Two rows of battery cells in a steel case are pressed rearwards, and this part stops them: up to 3.5 kN a row, spread over faces 174 mm wide centred 100 mm either side of the case's middle. Measured from the case's underside and from the plane where the cells end, it must lead that force into side rails with inner faces 189 mm from the middle (at heights 18 to 54 and 154 to 190) and into a central divider, 22 wide, that ends at the plane. The rear wall is 48.5 mm behind the plane, a floor member below reaches up to 14.5, and a ledge with its front in the same plane begins at 166. Indoor use, 2,000 a year.

The force has to travel sideways to three supports about 190 mm apart. A flat 3 mm strip would bend close to its yield, so I fold a channel: a web 149 high against the cells and two flanges running 48.5 back to the rear wall. As a beam it is then hardly loaded.

What governs is the web bending between its flanges. 3,500 N × 146 / 8 over a section of 174 × 3² / 6 gives about 245 MPa, so I take S355 and not mild sheet. The web stands from 16 to 165, which clears the floor member by 1.5 mm and the ledge by 1. Its length of 378 fits between the rails, where its ends are welded, and the web's middle is welded to the divider. Laser cutting and two folds with a 3 mm inside radius make it; it is coated with the case.

The part in CadQuery (millimetres):

```python
"""Rear abutment."""

import cadquery as cq

LENGTH = 745
SHEET = 1.5
PLATE_T = 3
REAR_Y = LENGTH - SHEET
BAY_W = 178
BAY_L = 585
BAY_FRONT = 110
DIVIDER_W = 22
BAY_REAR = BAY_FRONT + BAY_L
RAIL_X = DIVIDER_W / 2 + BAY_W
ABUTMENT_Z = (16, 165)

depth, (low, high) = REAR_Y - BAY_REAR, ABUTMENT_Z
bend = 1.5 * PLATE_T  # radius of the sheet's centre line

inside = (
    cq.Workplane("XY", origin=(0, PLATE_T, low + PLATE_T))
    .box(2 * RAIL_X, depth - PLATE_T, high - low - 2 * PLATE_T, centered=(True, False, False))
    .edges("|X and <Y")
    .fillet(bend - PLATE_T / 2)
)

abutment = (
    cq.Workplane("XY", origin=(0, 0, low))
    .box(2 * RAIL_X, depth, high - low, centered=(True, False, False))
    .edges("|X and <Y")
    .fillet(bend + PLATE_T / 2)
    .cut(inside)
)

result = abutment
```
